- One on each side of a conveyor: it lets the operator tighten and steer the belt by moving the end drum's fixed shaft.
- Shaft: 19.9 mm across. It stands 11 mm out of the conveyor's side plate.
- Side plate: a horizontal slot 51 × 21 mm for the shaft. Round the slot's centre are four M5 threads, 24 mm to each side and 18 mm up and down.
- The shaft normally sits 2 mm from the slot's centre, on the side toward the far drum. It needs at least 12 mm of travel each way.
- The belt is 4,131 mm long and pulls each shaft end toward the far drum with up to 400 N.
- The setting must hold under running and be reachable from beside the conveyor.
- 200 a year.

A screw that pushes the shaft away from the far drum sets the tension and, with its twin on the other side, the belt's tracking. An M6 nut, locked against the block's end, keeps the screw from turning. So the block is a slotted guide with a thread in one end. It is milled from 6061 in two set-ups, and the edge hole is drilled in a jig.

The slot is 50 × 20 mm and guides the shaft closely. It gives 17 mm outward and 13 mm inward. Moving out 17 mm takes up 34 mm of belt, or 0.8 %.

The block is 70 mm long, which leaves 10 mm of metal beyond the slot for the M6 thread. 400 N on an M6 screw's stress area of 20 mm² is 20 MPa. At 12 mm thick there are 3 mm on each side of that thread, and the shaft ends 1 mm inside the face. Four sunk M5 screws hold the block.

The part in CadQuery (millimetres):

```python
"""Take-up block."""

import cadquery as cq

CLEAR = {3: 3.4, 4: 4.5, 5: 5.5, 6: 6.6, 8: 9, 10: 11, 12: 13.5}  # clearance holes, ISO 273 medium
COUNTERBORE = {3: (6.5, 3.5), 4: (8, 4.5), 5: (10, 5.5), 6: (11, 7), 8: (15, 9), 10: (18, 11)}  # for ISO 4762 heads

TAKE_UP = (70, 12, 50)
TAKE_UP_SLOT = 50
TAKE_UP_SCREWS = [(-24, -18), (-24, 18), (24, -18), (24, 18)]


def make_take_up_block():
    w, t, h = TAKE_UP
    return (
        cq.Workplane("XZ")
        .rect(w, h)
        .extrude(t)
        .edges("|Y")
        .fillet(2)
        .faces("<Y")
        .workplane(origin=(0, 0, 0))
        .slot2D(TAKE_UP_SLOT, 20)
        .cutThruAll()
        .faces("<Y")
        .workplane(origin=(0, 0, 0))
        .pushPoints(TAKE_UP_SCREWS)
        .cboreHole(CLEAR[5], *COUNTERBORE[5])
        .faces(">X")
        .workplane(origin=(0, -t / 2, 0))
        .hole(6, w / 2)
    )


result = make_take_up_block()
```
